- Output of a small servo: 0.64 N m, with 64 N sideways at its top. 5,000 yearly; crashes.
- Datum: underside of the lower bearing; z up, y away from the driving pinion.
- Lower bearing 4×9×2.5 from z 0, on a fixed post.
- Upper bearing, bore 6, z 5.35–7.85; housing hole Ø6.2 to z 8.75.
- Horn above: 25-tooth spline, Ø5.9, M3 screw; top z 12.25.
- Pinion: 16 teeth, module 0.4, shifted out 0.5, 9.6 away, z 0.45–3.5; 2:1. Above it, on its axis, a Ø12.3 wheel.
- Sensor fork: base 2.88×3.4, z 4.9–5.9, centred at y−0.25; free jaws down to z 2.5; moulding stub up to 0.5 on either x side.
- Fixed bar: top z−0.2, face y 1.2; must stop rotation at ±90°. A wheel turns below z−1.3.

The spline has a pitch of only 0.74 mm, too fine for the shop's hobs, and the fork needs a blind shaped socket. Both come from a metal injection moulded blank in MIM 8620, the powder grade like 16MnCr5. It is then turned, tapped, hobbed true to its seats, case-hardened, ground on both seats and nickel-plated elsewhere.

- The 32-tooth gear is 2.7 mm wide and hollow underneath for the lower bearing, which saves height. About 1.2 mm of steel remains under the teeth.
- The 6.6 mm neck ends at z 5.25, leaving 0.1 mm of end float, and clears the neighbouring wheel by 0.15 mm.
- The socket lies 0.25 mm off the axis, where the fork must sit. A flute in each side, 0.7 mm deep, clears the moulding stub.
- A lug 2.4 mm wide and 1 mm high hangs under the rim at −y. Its flank meets the bar flat at ±90°. At stall it takes 123 N and bends at about 80 MPa.
- The M3 hole stops 0.45 mm above the socket.

CAD program (CadQuery, mm):

```python
"""Output shaft."""

import math
import cadquery as cq

LEAD_IN = 0.3
STAGE_4 = (0.4, 16, 32, 0.015)
PRESSURE_ANGLE, SHIFT = 20, 0.5  # pinions are shifted out, wheels in
PINION_TOPPING, PINION_BACKLASH = 0.1, 0.01  # off each pinion's diameter; off each of its teeth
CEILING_Z = 25.6
RING_PRESS = 0.01
PUSH_FIT = 0.005
OUTPUT_FLOAT = 0.1
SPLINE_TEETH, SPLINE_D, SPLINE_ROOT_D, SPLINE_TIP_W, SPLINE_ROOT_W = 25, 5.9, 5.3, 0.2, 0.55
SPLINE_Z = 28.7
SPLINE_TOP_Z = 32.5
SPLINE_CHAMFER = 0.25
HORN_THREAD_D, HORN_PITCH, HORN_MOUTH_D = 3.0, 0.5, 3.4
HORN_THREAD_L = 5.0
HORN_HOLE_L = 5.9
OUTPUT_Z, SKIRT_D, SKIRT_H, OUTPUT_GEAR_W, NECK_D = 20.25, 11.3, 0.5, 2.7, 6.6  # the gear stays under the 12.3 mm wheel above its pinion, at both ends of their float
NECK_Z = CEILING_Z - OUTPUT_FLOAT
UPPER_BEARING, LOWER_BEARING = (6.0, 10.0, 2.5), (4.0, 9.0, 2.5)  # MR106 and 618/4: bore, outside, width; each bears 1.4 times its load at stall
RELIEF_H = 0.15
LOWER_RELIEF_D = 7.8
LUG_W, LUG_H, LUG_FROM = 2.4, 1.0, 4.7  # the stop under the output gear
POT_SHAFT_D = 2.0
POT_FLAT = 1.5
COUPLING_L = 2.8
COUPLING_W = 3.4
COUPLING_R = 0.5
COUPLING_BASE_H = 1.0
JAW_L = 2.4
GATE_RELIEF_W, GATE_RELIEF_DEPTH = 1.2, 0.7  # a flute in each side of the socket takes the gate's vestige, whichever way round the fork goes in
COUPLING_Y = (POT_FLAT - POT_SHAFT_D) / 2  # the socket lies off the axis, so the sensor's D shaft enters the fork one way only
COUPLING_H = JAW_L + COUPLING_BASE_H


def tip_d(stage, wheel):
    module, pinion_teeth, wheel_teeth, _ = stage
    if wheel:
        return module * (wheel_teeth + 2 - 2 * SHIFT)
    return module * (pinion_teeth + 2 + 2 * SHIFT) - PINION_TOPPING


def backlash(stage, wheel):
    return stage[3] if wheel else PINION_BACKLASH


def polar(radius, angle):
    return radius * math.cos(angle), radius * math.sin(angle)


def gear_outline(stage, wheel):
    """Involute teeth of a stage's wheel or pinion, the first on +X."""
    module, count, shift = stage[0], stage[2 if wheel else 1], -SHIFT if wheel else SHIFT
    pressure, pitch_r = math.radians(PRESSURE_ANGLE), module * count / 2
    base_r, tip_r, root_r = pitch_r * math.cos(pressure), tip_d(stage, wheel) / 2, pitch_r - module * (1.25 - shift)
    foot_r = max(base_r, root_r)
    at_base = (math.pi / 2 + 2 * shift * math.tan(pressure) - backlash(stage, wheel) / module) / count + math.tan(pressure) - pressure
    flank = []
    for r in (foot_r, (foot_r + tip_r) / 2, tip_r):
        roll = math.acos(base_r / r)
        flank.append((r, at_base - math.tan(roll) + roll))
    foot, land, step = flank[0][1], flank[-1][1], 2 * math.pi / count
    middle_r, middle = flank[1]
    outline = cq.Workplane("XY").moveTo(*polar(root_r, -foot))
    for at in (k * step for k in range(count)):
        if foot_r > root_r:
            outline = outline.lineTo(*polar(foot_r, at - foot))
        outline = (
            outline.threePointArc(polar(middle_r, at - middle), polar(tip_r, at - land))
            .threePointArc(polar(tip_r, at), polar(tip_r, at + land))
            .threePointArc(polar(middle_r, at + middle), polar(foot_r, at + foot))
        )
        if foot_r > root_r:
            outline = outline.lineTo(*polar(root_r, at + foot))
        outline = outline.threePointArc(polar(root_r, at + step / 2), polar(root_r, at + step - foot))
    return outline.close()


def spline_outline():
    root, tip = SPLINE_ROOT_W / SPLINE_ROOT_D, SPLINE_TIP_W / SPLINE_D
    tooth = [(SPLINE_ROOT_D, -root), (SPLINE_D, -tip), (SPLINE_D, tip), (SPLINE_ROOT_D, root)]
    points = [polar(d / 2, 2 * math.pi * k / SPLINE_TEETH + a) for k in range(SPLINE_TEETH) for d, a in tooth]
    return cq.Workplane("XY").polyline(points).close()


def socket(depth):
    coupling = (
        cq.Workplane("XY", origin=(0, COUPLING_Y, 0))
        .rect(COUPLING_L, COUPLING_W)
        .extrude(depth)
        .edges("|Z")
        .fillet(COUPLING_R)
    )
    flutes = (
        cq.Workplane("XY", origin=(0, COUPLING_Y, 0))
        .slot2D(COUPLING_L + 2 * GATE_RELIEF_DEPTH, GATE_RELIEF_W)
        .extrude(depth)
    )
    return coupling.union(flutes)


outside, width = LOWER_BEARING[1] - RING_PRESS, LOWER_BEARING[2]
height = SPLINE_TOP_Z - OUTPUT_Z

# Spline, with its chamfer
spline_tip_r = SPLINE_D / 2 - SPLINE_CHAMFER
shaft = (
    spline_outline()
    .extrude(SPLINE_TOP_Z - SPLINE_Z)
    .translate((0, 0, SPLINE_Z - OUTPUT_Z))
    .intersect(cq.Workplane(obj=cq.Solid.makeCone(spline_tip_r + height, spline_tip_r, height)))
)

# Journal, neck, gear and skirt
shaft = (
    shaft.union(cq.Workplane("XY").circle((UPPER_BEARING[0] - PUSH_FIT) / 2).extrude(SPLINE_Z - OUTPUT_Z))
    .union(cq.Workplane("XY").circle(NECK_D / 2).extrude(NECK_Z - OUTPUT_Z))
    .union(gear_outline(STAGE_4, True).extrude(OUTPUT_GEAR_W).translate((0, 0, SKIRT_H)))
    .union(cq.Workplane("XY").circle(SKIRT_D / 2).extrude(SKIRT_H))
)

# Seat for the lower bearing, socket for the coupling, and the stop lug
lug = (
    cq.Workplane("XY")
    .circle(SKIRT_D / 2)
    .circle(LUG_FROM)
    .extrude(-LUG_H)
    .intersect(cq.Workplane("XY").center(0, -SKIRT_D / 2).rect(LUG_W, SKIRT_D).extrude(-LUG_H))
)
shaft = (
    shaft.cut(cq.Workplane("XY").circle(outside / 2).extrude(width))
    .faces("<Z")
    .edges(cq.selectors.RadiusNthSelector(0))
    .chamfer(LEAD_IN / 2)
    .cut(cq.Workplane("XY").circle(LOWER_RELIEF_D / 2).extrude(width + RELIEF_H))
    .cut(socket(width + COUPLING_H))
    .union(lug)
)

# Thread for the horn screw
shaft = (
    shaft.faces(">Z")
    .workplane(origin=(0, 0, height))
    .cskHole(HORN_THREAD_D, HORN_MOUTH_D, 90, HORN_THREAD_L)
    .faces(">Z")
    .workplane(origin=(0, 0, height))
    .hole(HORN_THREAD_D - HORN_PITCH, HORN_HOLE_L)
)

result = shaft
```
